This is the upper side member of a belt conveyor's welded frame. Lengths run from its tail end, heights from its mid-height.

- Length 1650 mm, between two roller blocks. Their tongues, 46.6 high x 26.5 mm wide and 50 mm long, plug into its ends. Their M6 threads face the belt side, 15 and 37 mm from each end.
- Legs stand under it at 75 and 1545 mm; posts join its outer face at 440 and 940 mm.
- Belt side: the belt's bed takes M6 screws at 405, 775, 875 and 1245 mm, height 0.
- Outer side: brackets take M6 screws at 230, 845 and 1188 mm, heights +15 and -14; a motor plate at 1535 and 1585 mm, height 0.
- Load 150 N, spread evenly.
- Wiped with damp cloths and cleaner.
- The inside cannot be reached after welding.
- 60 a year.

The tongues need a hollow section with a little play, and 50 x 30 x 1.5 mm tube has 47 x 27 mm inside. I take it in stainless 304, which stands the cleaner without paint and welds to the legs and posts.

Between the legs, 1420 mm apart, 150 N spread evenly bends it 5 x 150 x 1420³ / (384 x 200 000 x 78 900) = 0.35 mm. A thicker wall would only add mass.

A 1.5 mm wall holds barely one and a half turns of an M6 thread, and nobody can hold a nut inside. The twelve threaded places therefore get 9 mm holes for rivet nuts, countersunk to 10 mm so that the heads lie flush under the bed and brackets. The four tongue screws only pass through, in 6.6 mm holes.

The tube is sawn to length and drilled in a jig, each hole through one wall only.

The part in FreeCAD (millimetres):

```python
"""Near rail. x = 0 lies 810 mm from its tail end, z = 0 at its mid-height, and y points to the belt side."""

import FreeCAD as App
import Part
from FreeCAD import Vector

Y = Vector(0, 1, 0)
SIDES = (-1, 1)
CLEAR = {3: 3.4, 4: 4.5, 5: 5.5, 6: 6.6, 8: 9, 10: 10.5}
RIVET_NUT_D = 9
RIVET_NUT_HEAD = 10
TUBE_W, TUBE_H, TUBE_WALL, TUBE_R = 50, 30, 1.5, 2
TOP_Z = 750
RAIL_Z = TOP_Z - TUBE_W / 2
RAIL_FROM, RAIL_TO = -810, 840
GANTRY_X = 130
TONGUE_HOLES = (15, 37)
BED_X = (RAIL_FROM + RAIL_TO) / 2
BED_NUTS = (50, 420)
BED_NUTS_X = tuple(BED_X + s * x for s in SIDES for x in BED_NUTS)
TONGUE_SCREWS_X = (*(RAIL_FROM + h for h in TONGUE_HOLES), *(RAIL_TO - h for h in TONGUE_HOLES))
PLATE_RAIL_X = (725, 775)
GUIDE_BRACKET_X, BRACKET_SCREWS_Z = (-580, 378), (740, 711)
CARRIAGE_W = 72
HANGER_T = 10
HANGER_CHANNEL = 2
STRIP_T = 6
HEAD_SIZE = (40, 90, 90)
STRIP_X = GANTRY_X - CARRIAGE_W / 2 - HANGER_T + HANGER_CHANNEL
HEAD_X = STRIP_X - STRIP_T - HEAD_SIZE[0] / 2
EGG_PITCH = 50
CELL_X = HEAD_X - EGG_PITCH / 2


def drill_walls(tube, holes):
    """(point, outward normal, diameter) holes through one wall of a tube; those of rivet nuts are countersunk."""
    tools = []
    for point, up, d in holes:
        tool = Part.makeCylinder(d / 2, TUBE_WALL, point, -up)
        if d == RIVET_NUT_D:
            sink = Part.makeCone(RIVET_NUT_HEAD / 2, d / 2, (RIVET_NUT_HEAD - d) / 2, point, -up)
            tool = tool.fuse(sink)
        tools.append(tool)
    return tube.cut(tools)


def rounded_bar(w, h, r):
    """A bar along the rail, w wide and h high, with its long edges rounded."""
    bar = Part.makeBox(RAIL_TO - RAIL_FROM, w, h, Vector(RAIL_FROM, -w / 2, -h / 2))
    return bar.makeFillet(r, [e for e in bar.Edges if e.BoundBox.XLength > 1])


def top_rail_holes(side):
    """(point, outward normal, diameter) of each hole in the near (-1) or far (1) top rail."""
    inner, outer = -side * TUBE_H / 2, side * TUBE_H / 2
    holes = [(Vector(x, inner, 0), Y * -side, RIVET_NUT_D) for x in BED_NUTS_X]
    holes += [(Vector(x, inner, 0), Y * -side, CLEAR[6]) for x in TONGUE_SCREWS_X]
    if side < 0:
        holes += [(Vector(x, outer, z - RAIL_Z), -Y, RIVET_NUT_D) for x in (*GUIDE_BRACKET_X, CELL_X) for z in BRACKET_SCREWS_Z]
        holes += [(Vector(x, outer, 0), -Y, RIVET_NUT_D) for x in PLATE_RAIL_X]
    return holes


side = -1

rail = rounded_bar(TUBE_H, TUBE_W, TUBE_R).cut(
    rounded_bar(TUBE_H - 2 * TUBE_WALL, TUBE_W - 2 * TUBE_WALL, TUBE_R - TUBE_WALL)
)
rail = drill_walls(rail, top_rail_holes(side))

result = rail
Part.show(result)
```
